Wanted: the side wall of a buttress that props a machine column from the front. Two stand on each column, 240 a year.

- The column's front face is vertical. The sole plate is level and runs 390 mm forward from that face. Take their corner as the datum.
- The column's inner wall has its lower bend 520 mm above the sole; the prop should reach that height and no further.
- Levelling feet, under tongues of the sole, stand up to 445 mm ahead of the column. With the machine's head above this column, each side wall takes up to 3.9 kN from them, upward.
- A sloping front plate will close the space between the two walls.
- It stands in a workshop aisle, in wood dust.

The feet try to bend the sole upward about the column's face, so the wall should be deepest there and may run out to nothing at the front. That makes it a right triangle: 520 mm up the column and 390 mm along the sole, with a straight slope that the front plate can follow.

It is laser cut from 15 mm S235 and needs no bend or hole. Both square edges are welded over their full length.

At the column the moment is 3,900 N × 0.445 m = 1.7 kNm. The section there has 15 × 520² / 6 = 676,000 mm³, so the stress is 2.6 MPa. The prop is there for stiffness, and strength is ample.

The part in build123d (millimetres):

```python
"""Buttress side. z counts from the floor: the corner of column face and sole is at y = 0, z = 60, and -y is forward."""

from math import acos, sin, tan
from build123d import *

COLUMN_WALL = 15
SOLE = (40, 60)
KNEES = (180, 580, 1075)
BUTTRESS = 390


def on_x(x):
    return Plane.YZ.offset(x)


def outline(corners):
    """A face through corners (u, v) or (u, v, radius)."""
    spots, ends, edges = [Vector(*c[:2]) for c in corners], [], []
    for k, (c, p) in enumerate(zip(corners, spots)):
        a, b = (spots[k - 1] - p).normalized(), (spots[(k + 1) % len(spots)] - p).normalized()
        r, half = c[2] if len(c) > 2 else 0, acos(max(-1, min(1, a.dot(b)))) / 2
        ends.append((p + a * (r / tan(half)), p + (a + b).normalized() * (r / sin(half) - r), p + b * (r / tan(half))) if r else (p, None, p))
    for (start, middle, end), after in zip(ends, ends[1:] + ends[:1]):
        if middle is not None:
            edges.append(Edge.make_three_point_arc(start, middle, end))
        if (after[0] - end).length > 1e-6:
            edges.append(Edge.make_line(end, after[0]))
    return Face(Wire(edges))


def plate(plane, corners, thickness, mode=Mode.ADD):
    extrude(plane * outline(corners), amount=thickness, dir=plane.z_dir, mode=mode)


with BuildPart() as p:
    plate(on_x(-COLUMN_WALL / 2), [(0, SOLE[1]), (0, KNEES[1]), (-BUTTRESS, SOLE[1])], COLUMN_WALL)

result = p.part
```
